- This part carries an adjustable end stop on the fixed neck of a slewing joint.
- Neck: 190 mm in diameter above a shoulder at height 108, measured from the neck's underside.
- Stop dog: hangs below the part on two M10 screws, 112 mm from the axis and 30 degrees apart. The user must be able to set it all the way round in steps of 30 degrees.
- Stop segment: 6 mm thick, lies on top of the part. Two M10 x 20 screws hold it from above, on the same radius and also 30 degrees apart.
- Load: 3.4 kN, tangential, on the dog at 181 mm from the axis.
- Room: a brake caliper circles the neck at a radius of 135 mm, from height 106 up.
- Workshop air; 20 needed each year.

Steps of 30 degrees with a two-screw dog call for twelve equal threads on a 112 mm radius; any free neighbouring pair then takes the dog. A full ring does this more simply than separate lugs. The segment's screws reach 14 mm down into two of the threads, and so bar the dog from three of its twelve places. To use one of these, the user first moves the segment to another pair.

The load acts 73 mm outside the screws, which are 58 mm apart. Each sees 3.4 x 73 / 58 = 4.3 kN along the radius and 1.7 across it, about 4.6 kN together. A 15 mm plate gives M10 one and a half diameters of thread.

The outside is 248 mm. That leaves 7 mm of steel beyond the threads and 11 mm to the caliper. The bore of 190.3 slips over the neck for welding.

The ring is laser-cut from S355, which welds to the neck without preheating at this thickness. The threads are cut after welding, so that heat and spatter can't spoil them.

The model, in CadQuery:

```python
"""Neck ring. Its underside lies on z = 0, which is height 108 on the neck."""

import cadquery as cq

NECK_TOP_D = 190
RING_D = 248
RING_T = 15
RING_HOLES = 112

result = (
    cq.Workplane("XY")
    .circle(RING_D / 2)
    .circle((NECK_TOP_D + 0.3) / 2)
    .extrude(RING_T)
    .cut(
        cq.Workplane("XY")
        .polarArray(RING_HOLES, 0, 360, 12)
        .circle(10 / 2)
        .extrude(RING_T)
    )
)
```
